The unpowered ankle of a walking exoskeleton should stay where the last step left it, so that the toes don't drop, yet give way when the foot meets the floor. One of these parts lies on each side of a swinging plate.
- Pivot: a bronze bush of 20 mm outside diameter passes through.
- Swinging plate: 3 mm stainless spring steel, turning 15 degrees each way.
- On the other side lies either an aluminium face or the 40 mm outer edge of a disc spring. The spring presses the stack with about 840 N.
- A step in the aluminium face stands 22 mm from the pivot's axis.
- The ankle should slip at about 4 N m, smoothly and without grease.
- Indoors, with dust and damp. 160 a year.

The slip torque comes from two faces rubbing on the plate. With 840 N, a mean radius of 16 mm and friction of 0.15, that is 2 x 0.15 x 840 x 0.016 = 4.0 N m. Acetal on smooth steel runs near that friction when dry, starts without much stick, and takes up hardly any water. The real value has to be tested.

The outside diameter is 42 mm. It carries the spring's 40 mm edge and stays 1 mm clear of the step. The 20.3 mm bore is free on the bush, so the washer can slip on either face. Spread over the ring's 1,060 mm2, the load on the plate averages only 0.8 MPa; the spring's edge presses harder, along a line.

I make it 2 mm thick and laser-cut it from sheet. It is a plain ring, so a drawing change costs nothing.

The model, in build123d:

```python
"""Friction washer."""

from build123d import *

CUT = Mode.SUBTRACT
WASHER_D = 42
WASHER_T = 2
PIVOT_D = 20


def level(z): return Plane.XY.offset(z)


def ring(inner, outer, z0, z1, mode=Mode.ADD):
    """A disc or ring about z, by its diameters."""
    with BuildSketch(level(z0)) as plan:
        with Locations(Rot(0, 0, -90)):
            Circle(outer / 2)
        if inner:
            Circle(inner / 2, mode=CUT)
    extrude(plan.sketch, z1 - z0, mode=mode)


bore = PIVOT_D + 0.3
d = WASHER_D
t = WASHER_T

with BuildPart() as washer:
    ring(bore, d, 0, t)

result = washer.part
```
